- Front cover of a rack power supply, pulled off by hand without tools at each battery change.
- Datum (mm): the case's front plane, its middle and its mid-height. The front is 432 x 87; the door leaves 37 ahead of it.
- Catches: a slot in each side of the case, 11 to 19 back and 31 high about mid-height. The sides' inner faces are 429.6 apart, and notches 32 high lead in.
- Display: 63.8 square, centred 160 right, face 25.5 forward, keys 26.7. It may be turned by 90 degrees. Its screw ears reach 40 from its middle, either way, and stand 5 forward.
- Air enters through a steel grille, 310 x 58 and 0.8 thick, hollow to a radius of about 105. It is centred 49 left, and eight tabs fold behind its seat.
- Battery leads behind the grille, from 47 to 130 left of the middle, stand 18.3 forward, but only 17.3 where they cross 79 left.
- Rooms up to 40 °C; the plastic must not feed a fire.
- Quantity: 50,000 a year.

Frequent removal by hand calls for springs in the part itself, so I mould it in PC-ABS V0 with 2.5 mm walls and an arm at each end.

Each arm is free for about 12.7 mm and 1.2 mm thick at its root. Its barb springs in by 1.3 mm: strain 1.5 x 1.2 x 1.3 / 12.7² = 1.5%, which PC-ABS stands repeatedly if the root is rounded. The arm's outer face is the stretched one; if it met the wall's back edge in a sharp corner, the strain there would be higher and the arm might crack. So that corner has a radius of 0.4 mm, for which the 0.5 mm gap to the case's side has room. A 45 degree ramp behind the barb lets it ride out; I expect about 30 N at each end, to be tested.

The face is hollow, to match the grille, and stands 21 mm forward at its middle. Round the display a bowed band rises to 29.5 mm, 2.8 mm above the keys, so a flat object that leans on the front rests on the band. Right of the band the hollow gives the fingers a hold.

The display's opening is square, 64.4 mm, with a flared rear edge that finds the display as the cover goes on. Six thin ribs carry the grille. Top and bottom lean 3.5 degrees to leave the mould.

CAD program (FreeCAD, mm):

```python
"""Bezel. Origin: the case's front plane, at its middle and mid-height; x to the right, y up, z forward."""

import math

import FreeCAD as App
import Part
from FreeCAD import Vector

W = 432
H = 87
T = 1.2  # sheet, and its inside bend radius
INSIDE = W / 2 - T
CATCH_Y, CATCH_H = (11, 19), 31  # slots for the bezel's barbs
DRAFT = 1
WALL, BEZEL_DRAFT, BEZEL_COVE = 2.5, 3.5, 0.9  # the cove rounds its inside corners
RAIL, CREASE, CROWN, HOLLOW = 32, 26, 29.5, 21  # half height of the scoop; depth at its edge, on the band, in the scoop
CROWN_R = (RAIL**2 + (CROWN - CREASE) ** 2) / (2 * (CROWN - CREASE))
SCOOP_R = (RAIL**2 + (CREASE - HOLLOW) ** 2) / (2 * (CREASE - HOLLOW))
PANEL_X, BAND_W, WINDOW = 160, 86, 64
COLLAR_Z = 17.5  # back of the collars round both openings
GRILLE_X, GRILLE_W, GRILLE_H, GRILLE_T = -49, 310, 58, 0.8
GRILLE_SEAT = HOLLOW - GRILLE_T
GRILLE_RIBS = (-150, -90, -30, 30, 90, 150)


def rectangle(at, size, z, corner=0):
    """A closed wire, with rounded corners if asked."""
    x, y = size[0] / 2 - corner, size[1] / 2 - corner
    centres = [Vector(at[0] + i * x, at[1] + j * y, z) for i, j in ((1, 1), (-1, 1), (-1, -1), (1, -1))]
    if not corner:
        return Part.makePolygon(centres + centres[:1])
    arcs = [
        Part.makeCircle(corner, centre, Vector(0, 0, 1), 90 * i, 90 * i + 90)
        for i, centre in enumerate(centres)
    ]
    edges = []
    for arc, following in zip(arcs, arcs[1:] + arcs[:1]):
        edges += [arc, Part.makeLine(arc.Vertexes[-1].Point, following.Vertexes[0].Point)]
    return Part.Wire(edges)


def drafted(at, size, z, draft=DRAFT, corner=0):
    """A rectangle at z[0] that narrows on its way to z[1]."""
    step = abs(z[1] - z[0]) * math.tan(math.radians(draft))
    base = rectangle(at, size, z[0], corner)
    end = rectangle(at, (size[0] - 2 * step, size[1] - 2 * step), z[1], corner - step if corner else 0)
    return Part.makeLoft([base, end], True, True)


def bezel_body(inset=0):
    """The bezel's outside, or with an inset the room in it."""
    foot_y = H / 2 - inset
    top_y = foot_y - 40 / math.tan(math.radians(90 - BEZEL_DRAFT))
    # each cylinder's seam lies on the side away from the bezel's face
    crown = Part.makeCylinder(CROWN_R - inset, 2 * W, Vector(W, 0, CROWN - CROWN_R), Vector(-1, 0, 0))
    scoop = Part.makeCylinder(SCOOP_R + inset, 2 * W, Vector(-W, 0, HOLLOW + SCOOP_R), Vector(1, 0, 0))
    profile = Part.makePolygon([
        Vector(-W, y, z) for y, z in ((-foot_y, 0), (foot_y, 0), (top_y, 40), (-top_y, 40), (-foot_y, 0))
    ])
    bar = Part.Face(profile).extrude(Vector(2 * W, 0, 0)).common(crown)
    bar = bar.makeFillet(3.5 - inset, [e for e in bar.Edges if e.Length > W and e.CenterOfMass.z > 1])
    lengths = []
    for x, wide, scooped in ((0, W, True), (PANEL_X, BAND_W + 0.5, False)):
        length = bar.cut(scoop) if scooped else bar
        length = length.common(drafted((x, 0), (wide - 2 * inset, 2 * H), (0, 40)))
        if inset:
            # the edges of both ends, but for those at the back
            ends = [e for e in length.Edges if e.BoundBox.XLength < 1 and e.CenterOfMass.z > 1]
            length = length.makeFillet(BEZEL_COVE, ends)
        lengths.append(length)
    return lengths[0].fuse(lengths[1]).removeSplitter()


def grille_opening():
    return drafted((GRILLE_X, 0), (GRILLE_W + 0.8, GRILLE_H + 0.7), (CROWN, COLLAR_Z), corner=0.6)


tip, play, barb = -CATCH_Y[1] + 1, 0.5, 1.8
root, foot = INSIDE - play, play - CATCH_Y[0]
root_r = 0.4  # between arm and wall, on the stretched side; stays within the play

room = bezel_body(WALL)
for x, size in ((GRILLE_X, (GRILLE_W + 4.6, GRILLE_H + 4.6)), (PANEL_X, (WINDOW + 4.4, WINDOW + 4.4))):
    # the rim of each collar's pocket, above its floor
    rim = App.BoundBox(
        x - size[0] / 2 - 0.3, -size[1] / 2 - 0.3, COLLAR_Z + 0.5,
        x + size[0] / 2 + 0.3, size[1] / 2 + 0.3, CROWN + 1,
    )
    room = room.cut(drafted((x, 0), size, (CROWN, COLLAR_Z), corner=WALL))
    room = room.makeFillet(BEZEL_COVE, [e for e in room.Edges if rim.isInside(e.BoundBox)])

# they spring into the slots of the case's sides, and ride out on a 45 degree ramp
points = [
    Vector(x, -CATCH_H, z)
    for x, z in (
        (root, HOLLOW - 0.5), (root - 1.5, HOLLOW - 0.5), (root - 1, tip), (root - 0.2, tip),
        (root + barb, foot - barb - 0.7), (root + barb, foot - barb), (root, foot), (root, -root_r),
    )
]
bend = root_r * (1 - math.sqrt(0.5))
arc_end = Vector(root + root_r, -CATCH_H, 0)  # ends on the wall's back edge
arc = Part.Arc(points[-1], Vector(root + bend, -CATCH_H, -bend), arc_end).toShape()
outline = Part.Wire(Part.makePolygon(points).Edges + [arc, Part.makeLine(arc_end, points[0])])
arm = Part.Face(outline).extrude(Vector(0, 2 * CATCH_H, 0))
arms = arm.fuse(arm.mirror(Vector(0, 0, 0), Vector(1, 0, 0)))
arms = arms.common(drafted((0, 0), (2 * W, CATCH_H + 0.2), (HOLLOW, tip)))
# tapered tips find the frame's notches
taper = Part.Face(Part.makePolygon([
    Vector(-W, CATCH_H / 2 - 3, tip),
    Vector(-W, CATCH_H / 2 + 1, tip),
    Vector(-W, CATCH_H / 2 + 1, tip + 6),
    Vector(-W, CATCH_H / 2 - 3, tip),
])).extrude(Vector(2 * W, 0, 0))
arms = arms.cut(taper).cut(taper.mirror(Vector(0, 0, 0), Vector(0, 1, 0)))

bezel = bezel_body().cut(room).cut(grille_opening())
bezel = bezel.cut(drafted((PANEL_X, 0), (WINDOW + 0.4, WINDOW + 0.4), (COLLAR_Z, CROWN + 1), corner=1))
# leads the window over the display
bezel = bezel.cut(drafted((PANEL_X, 0), (WINDOW + 2.8, WINDOW + 2.8), (COLLAR_Z, COLLAR_Z + 2.4), 30, 2.2))
ribs = [drafted((GRILLE_X + x, 0), (2, GRILLE_H + 2), (COLLAR_Z, GRILLE_SEAT)) for x in GRILLE_RIBS]
bezel = bezel.multiFuse(ribs + arms.Solids).removeSplitter()

result = bezel
Part.show(result)
```
